On the left of a bicycle's bottom bracket, one bearing cup is screwed in until the crank spindle turns without play. Design that cup.

Measure outward from the bracket's middle. The shell ends at 34 mm and is threaded 1.375 in x 24, right-handed, for 15 mm inward from there. Nine 6.35 mm balls run on a 23.5 mm circle at 29 mm, between your cup and a cone on the spindle, which lies inboard. The spindle goes out through the cup and is 17.1 mm across there. A 4 mm thick lockring on the same thread tightens against the shell's end. The left crank begins at 56 mm.

A 1,000 N push on the left pedal loads this bearing with about 2.9 kN. Water can run down inside the frame. The yearly number is 30,000.

The cup has to be a screw outside and a bearing race inside. I turn it from 16MnCr5 bar, case-harden it and grind the track, since 2.9 kN on 6.35 mm balls would soon dent soft steel.

It reaches from 22 to 38 mm and is threaded all along, with no flange, so it can move either way. Twelve millimetres sit in the shell, and the last four carry the lockring, which ends flush with the cup.

The track is open toward the spindle and inboard, so screwing the cup in brings it up to the balls. Behind them 2.5 mm remain to the thread's crest, and the shell supports that wall. The hole for the spindle is 17.5 mm, a gap of about 0.2 mm all round that holds grease in and most dirt out.

That gap does nothing against water from the frame. The cup is open inboard and the shell as drawn has no drain, so water can stand in it up to the cup's hole, 8.75 mm below the axis, where it covers the lowest balls and rusts them and the track. So I ask the shell's designer to add, before this is made, a 4 mm drain hole through its underside, 10 mm to one side of the middle, where it clears the tube that leads the rear brake's wire under the shell, and my cup, which begins at 22 mm. Water then runs off at the shell's floor, 17 mm below the axis and 2 mm below the lowest balls.

Two holes in the outer face, 3 mm wide, 3 mm deep and 28 mm apart, take a pin spanner. It holds the setting while the lockring is tightened.

The model, in CadQuery:

```python
"""Adjustable cup."""

import math

import cadquery as cq

TRACK_PLAY = 0.02
SHELL_THREAD = 34.92
BB_BALL = 6.35
BB_PITCH_R = 11.75
BB_BALL_Y = 29
BB_CUP = (22, 38)
BB_CUP_HOLE = 17.5
CUP_PINS = 14

track_r = BB_BALL / 2 + TRACK_PLAY
track_mid = track_r * math.sqrt(0.5)

# half section with the ball track, open toward the axis and the low end
cup = (
    cq.Workplane("XZ")
    .moveTo(BB_PITCH_R + track_r, BB_CUP[0])
    .lineTo(SHELL_THREAD / 2, BB_CUP[0])
    .lineTo(SHELL_THREAD / 2, BB_CUP[1])
    .lineTo(BB_CUP_HOLE / 2, BB_CUP[1])
    .lineTo(BB_CUP_HOLE / 2, BB_BALL_Y + track_r)
    .lineTo(BB_PITCH_R, BB_BALL_Y + track_r)
    .threePointArc(
        (BB_PITCH_R + track_mid, BB_BALL_Y + track_mid),
        (BB_PITCH_R + track_r, BB_BALL_Y),
    )
    .close()
    .revolve(360, (0, 0), (0, 1))
)

result = (
    cup.faces(">Z")
    .workplane(origin=(0, 0, 0))
    .polarArray(CUP_PINS, 0, 360, 2)
    .hole(3, 3)  # for a pin spanner
)
```
